Each pole of a breaker needs a sprung catch for one lip of a 35 mm rail. It snaps on by hand and is drawn back with a screwdriver from the front.

Distances run from the rail's centreline, heights from the breaker's back.

- Lip: edge at 17.5 mm, 1 mm thick, its front against a seat 5.3 mm high.
- Housing channel: 9.8 mm wide, roof at 4.3 mm, open at the back. Side grooves widen it to 15 mm from 21 to 35.7 mm, at heights of 1.55 to 4.3 mm.
- A fixed rib crosses channel and grooves at 30.5 to 31.7 mm, down to a height of 1.9 mm in the channel.
- The housing ends at 38 mm.
- Spring: 2.5 mm outside, 10.5 fitted, 5.2 solid. It bears on the rib and goes in last, from the back.

A tugged wire can load one catch with 85 N, away from the rail. 600,000 a year.

Acetal slides well on the housing and springs back from a knock, so the catch is one moulding.

Its nose reaches to 16 mm, 1.5 mm behind the lip, with its top at 4.1 mm: a 1.2 mm slot for the 1 mm lip. A ramp 2 mm long under the nose lets the lip push it back.

Runners 12.4 mm wide ride in the grooves and carry the load. Just ahead of them two flanks, 6.5 mm wide together and 3.3 thick, see 85 x 4.75 / 11.8 = 34 MPa, about half of acetal's strength.

A 3.4 mm slot round the 1.2 mm rib gives 2.2 mm of travel, so the nose clears the lip by 0.7 mm.

The spring lies in a pocket 2.9 mm wide. It enters squeezed through a 6.8 mm window in the back and opens out behind a ledge at each end.

The tail has a pocket for the blade, of which about 1 mm shows beyond the housing.

The model, in FreeCAD:

```python
"""Rail clip."""

import FreeCAD as App
import Part
from FreeCAD import Vector

POLE = 18
SIDE = POLE / 2
RAIL_SEAT = 5.3
RAIL_SLOT = 1.2
CLIP_HALF, CLIP_Z, CLIP_TAIL, CLIP_NOSE, CLIP_TRAVEL = 4.7, (0.8, 1.7, RAIL_SEAT - RAIL_SLOT), -40.7, -16, 2.2
CLIP_RIB, CLIP_WINDOW, CLIP_POCKET_HALF = (-31.7, -30.5), (-27.6, -20.8), 1.45
CLIP_SPRING = (0.4, 2.5, 11, 11.8, 10.5)


def block(x0, y0, x1, y1, start, end):
    """A box between two corners, from Z = start to Z = end."""
    return Part.makeBox(x1 - x0, y1 - y0, end - start, Vector(x0, y0, start))


def across(corners):
    """Extrudes a profile of (y, z) corners over the full width."""
    points = [Vector(-SIDE, y, z) for y, z in corners]
    face = Part.Face(Part.makePolygon(points + points[:1]))
    return face.extrude(Vector(2 * SIDE, 0, 0))


low, deck, top = CLIP_Z
clip = block(-CLIP_HALF, CLIP_TAIL, CLIP_HALF, CLIP_NOSE, low, top)
tail_corners = [
    e for e in clip.Edges
    if e.BoundBox.ZLength > 1 and abs(e.CenterOfMass.y - CLIP_TAIL) < 0.01
]
clip = clip.makeFillet(0.8, tail_corners)
runners = block(-CLIP_HALF - 1.5, -33.2, CLIP_HALF + 1.5, -21.5, deck, top)
clip = clip.fuse(runners).removeSplitter()

cuts = [
    across([(CLIP_NOSE - 2, low), (CLIP_NOSE, low), (CLIP_NOSE, top - 0.5)]),  # lead-in for the rail's lip
    across([(CLIP_TAIL, top - 0.7), (CLIP_TAIL + 2.2, top), (CLIP_TAIL, top)]),
    block(-SIDE, CLIP_RIB[0], SIDE, CLIP_RIB[1] + CLIP_TRAVEL, deck, top),  # its ends stop the clip
    block(-3.3, CLIP_TAIL + 1.5, 3.3, -33.2, deck, top),  # for a screwdriver
    block(-CLIP_POCKET_HALF, CLIP_RIB[1], CLIP_POCKET_HALF, CLIP_RIB[1] + CLIP_SPRING[4], deck, top),  # for the spring
    # the spring goes in here squeezed, and opens out behind both ledges
    block(-CLIP_POCKET_HALF, CLIP_WINDOW[0], CLIP_POCKET_HALF, CLIP_WINDOW[1], low, deck),
]
for cut in cuts:
    clip = clip.cut(cut)

result = clip.removeSplitter()
Part.show(result)
```
